- Front half of a padlock's weather shell, gripped with wet gloves, in sun and rain at -30 to +60 °C.
- Datum: mid-width, y 0 at the joint with the back cover, front negative; z up from the lock's foot.
- Back cover: 62 wide at z 4.3, 58.4 at z 107.
- Metal body inside: 53.8 wide, z 7 to 103.5.
- Keypad frame, fixed to the body: 49.8 x 81.4, centre z 55, face y -26; its panel, 42.4 x 56.6, reaches y -26.8.
- Rubber collars, 19 across, leave through the top at x ±16, y 0. Their 1.8 thick flanges lie on the body and need about 0.3 of squeeze.
- Bottom cap: the rim that enters the cover is 54.8 wide and reaches forward to y -24.4, with side beads 56.6 across, undersides at z 5.7.
- Name plates 0.96 thick, hard to pick off: 45 x 16.6 at z 97.1, bent back 30° at z 96.5; and 37 x 10.2 at x 5.5, z 13.9.
- 50,000 a year.

ASA stands up to sun, and injection moulding gives the whole shell in one shot, with 2 mm walls and 1° of draft. The face lies at y -28, so the keypad's panel sits 1.2 mm deep, in a window with 0.2 mm of play all round.

The roof's underside is at z 105, which leaves 1.5 mm over the body and squeezes the collars' flanges by 0.3 mm. They push the cover up, so a ledge inside hooks under the keypad frame and holds it down.

The face folds back 30° at z 96.5 to follow the upper name plate. Both plates lie in recesses 0.8 mm deep, which leaves 1.2 mm of wall and hides most of their edges.

Six grooves a side, 0.9 mm deep and 9 mm apart, give grip. At the joint, tongues 1.2 mm long enter the back cover and line the halves up for welding. The weld is ultrasonic. Flat faces would spread its heat over their whole width and bond only in patches, so a ridge 0.4 mm high and 0.8 mm wide at its root runs along the joint face beside each tongue, where 1.1 mm of the wall is free, and melts first. The lip round the bottom opening catches the cap's beads by 0.6 mm a side.

The part in CadQuery (millimetres):

```python
"""Front cover."""

from math import cos, radians, sin, tan
import cadquery as cq

DRAFT = 1
SIDES = (-1, 1)
WIDTH, SEAM, TOP, TAPER = 62, 4.3, 107, 1
FRONT, WALL = -28, 2
CORNER, EDGE, CREASE, SLOPE = 5, 2, 96.5, 30
GROOVES, GROOVE_R, GROOVE_DEPTH = [33 + 9 * k for k in range(6)], 1.9, 0.9
SIDE_RIBS, TONGUES = (14, 37.5), [(8, 30), (53.5, 57.5), (81, 103)]
RECESS = 0.8
MARKING, MARKING_Z = (45, 16.6, 2.8), 97.1  # width, height, corner
BADGE, BADGE_AT = (37, 10.2, 2), (5.5, 13.9)
CAP_X = 27.4
CAP_Y = -24.4
COLLAR_D = 19
PAD_Z = 55
PANEL_W = 42.4
PANEL_H = 56.6
BEZEL_Y = FRONT + WALL
MAT_Y = -24.2
MAT_H = 81.4
LEG = 16
BODY_X = 26.9
FOOT = 7


def block(x0, x1, z0, z1, r, y0, y1, draft=DRAFT):
    """A rounded block that has its sizes at y0 and narrows toward y1."""
    outline = cq.Sketch().rect(z1 - z0, abs(x1 - x0))
    if r:
        outline = outline.vertices().fillet(r)
    return (
        cq.Workplane("ZX", origin=((x0 + x1) / 2, y0, (z0 + z1) / 2))
        .placeSketch(outline)
        .extrude(y1 - y0, taper=draft)
    )


def pad(x, z, w, h, r, y0, y1):
    return block(x - w / 2, x + w / 2, z - h / 2, z + h / 2, r, y0, y1)


def half_width(z):
    return WIDTH / 2 - (z - SEAM) * tan(radians(TAPER))


def skin(inset=0):
    """The front half of the cover as a solid, inset from its outside."""
    z0, z1, depth = SEAM + 0.6 * inset, TOP - inset, -FRONT - inset
    brow = cq.Plane((0, FRONT, CREASE), (1, 0, 0), (0, -cos(radians(SLOPE)), sin(radians(SLOPE))))
    solid = (
        cq.Workplane("XZ")
        .polyline([(s * (half_width(z) - inset), z) for s, z in ((1, z0), (1, z1), (-1, z1), (-1, z0))])
        .close()
        .extrude(depth, taper=DRAFT)
        .faces("<Y")
        .edges()
        .filter(lambda e: abs(e.Center().x) > 1)
        .fillet(CORNER - inset)
    )
    solid = solid.cut(cq.Workplane(brow).workplane(offset=-inset).rect(200, 200).extrude(50))
    brow_sides = (
        solid.faces(cq.selectors.ParallelDirSelector(brow.zDir))
        .edges()
        .filter(lambda e: abs(e.Center().x) > 1)
    )
    return (
        solid.faces(">Z")
        .edges()
        .filter(lambda e: abs(e.Center().y) > 0.1)
        .add(brow_sides)
        .fillet(max(EDGE - inset, 0.5))
    )


def groove():
    """The cutter of one grip groove on the side x = 0: it runs out in the corner."""
    end, off = FRONT + CORNER, GROOVE_R - GROOVE_DEPTH
    lean = radians(DRAFT)
    chord, heading = 2 * 9 * sin(radians(45 / 2)), radians(DRAFT + 45 / 2)
    path = (
        cq.Workplane("XY")
        .moveTo(off + tan(lean), 1)
        .lineTo(off + end * tan(lean), end)
        .tangentArcPoint((-chord * sin(heading), -chord * cos(heading)))
        .wire()
    )
    start = cq.Plane((off + tan(lean), 1, 0), (0, 0, 1), (-sin(lean), -cos(lean), 0))
    return cq.Workplane(start).circle(GROOVE_R).sweep(path)


def openings():
    """The collars' holes and the opening for the cap."""
    end, x = CAP_Y - 0.1, CAP_X + 0.3
    narrow = x - abs(end) * tan(radians(0.6))
    cap = (
        cq.Workplane("XY")
        .polyline([(-x, 0), (-narrow, end), (narrow, end), (x, 0)])
        .close()
        .extrude(FOOT)
        .edges("|Z")
        .edges("<Y")
        .fillet(3)
    )
    collars = (
        cq.Workplane("XY", origin=(0, 0, TOP))
        .pushPoints([(s * LEG, 0) for s in SIDES])
        .circle(COLLAR_D / 2 + 0.05)
        .extrude(4, both=True)
    )
    return cap.union(collars)


def tongues():
    """The step of the welded joint: the inner half of the front cover's wall enters the back cover."""
    steps = cq.Workplane("ZX")
    for z0, z1 in TONGUES:
        steps = steps.polyline(
            [(z, half_width(z) - WALL + out) for z, out in ((z0, 0), (z1, 0), (z1, 0.9), (z0, 0.9))]
        ).close()
    return steps.extrude(1.2, taper=DRAFT).mirror("YZ", union=True)


def weld_ridges():
    """The ridges that melt in the ultrasonic weld, in the middle of the free wall beside the tongues."""
    lean = radians(TAPER)
    ridges = cq.Workplane("XY")
    for z0, z1 in TONGUES:
        start = cq.Plane((half_width(z0) - 0.55, 0, z0), (cos(lean), 0, sin(lean)), (-sin(lean), 0, cos(lean)))
        ridges = ridges.union(
            cq.Workplane(start).polyline([(-0.4, 0), (0.4, 0), (0, 0.4)]).close().extrude(z1 - z0)
        )
    return ridges.mirror("YZ", union=True)


def cover_shell():
    shell = skin().cut(skin(WALL)).cut(openings())
    cutter = groove()
    for z in GROOVES:
        side = cutter.translate((half_width(z), 0, z))
        shell = shell.cut(side).cut(side.mirror("YZ"))
    return shell


def creased(length, y0, y1):
    """A layer from y0 to y1 that folds back with the cover's brow, length to each side of the crease."""
    c, s, mitre = cos(radians(SLOPE)), sin(radians(SLOPE)), tan(radians(SLOPE / 2))
    return (
        cq.Workplane("YZ", origin=(0, FRONT, CREASE))
        .polyline(
            [
                (y0, -length),
                (y1, -length),
                (y1, -y1 * mitre),
                (y1 * c + length * s, -y1 * s + length * c),
                (y0 * c + length * s, -y0 * s + length * c),
                (y0, -y0 * mitre),
            ]
        )
        .close()
        .extrude(WIDTH / 2, both=True)
    )


# they bear on the body
ribs = cq.Workplane("XY")
for z in SIDE_RIBS:
    for s in SIDES:
        ribs = ribs.union(block(s * (BODY_X - 0.25), s * WIDTH, z - 0.85, z + 0.85, 0, FRONT + 1, 0, 0.6))
ribs = ribs.intersect(skin(WALL / 2))

cover = cover_shell().union(ribs).union(tongues()).union(weld_ridges())
# under the bezel: holds the cover down on the collars
cover = cover.union(pad(0, PAD_Z - MAT_H / 2 - 0.6, 42, 1.2, 0.4, BEZEL_Y, MAT_Y - 0.1))

cover = cover.cut(pad(0, PAD_Z, PANEL_W + 0.4, PANEL_H + 0.4, 2.6, FRONT, FRONT + WALL + 0.01))
cover = cover.edges(
    cq.selectors.BoxSelector(
        (-PANEL_W / 2 - 1, FRONT - 0.1, PAD_Z - PANEL_H / 2 - 1),
        (PANEL_W / 2 + 1, FRONT + 0.1, PAD_Z + PANEL_H / 2 + 1),
    )
).fillet(0.9)

w, h, r = MARKING
depth = creased(h, -1, RECESS)
cover = cover.cut(depth.intersect(pad(0, MARKING_Z, w + 0.6, h + 0.6, r + 0.3, FRONT - 1, FRONT + 10)))
w, h, r = BADGE
cover = cover.cut(pad(*BADGE_AT, w + 0.5, h + 0.5, r + 0.25, FRONT, FRONT + RECESS))

result = cover
```
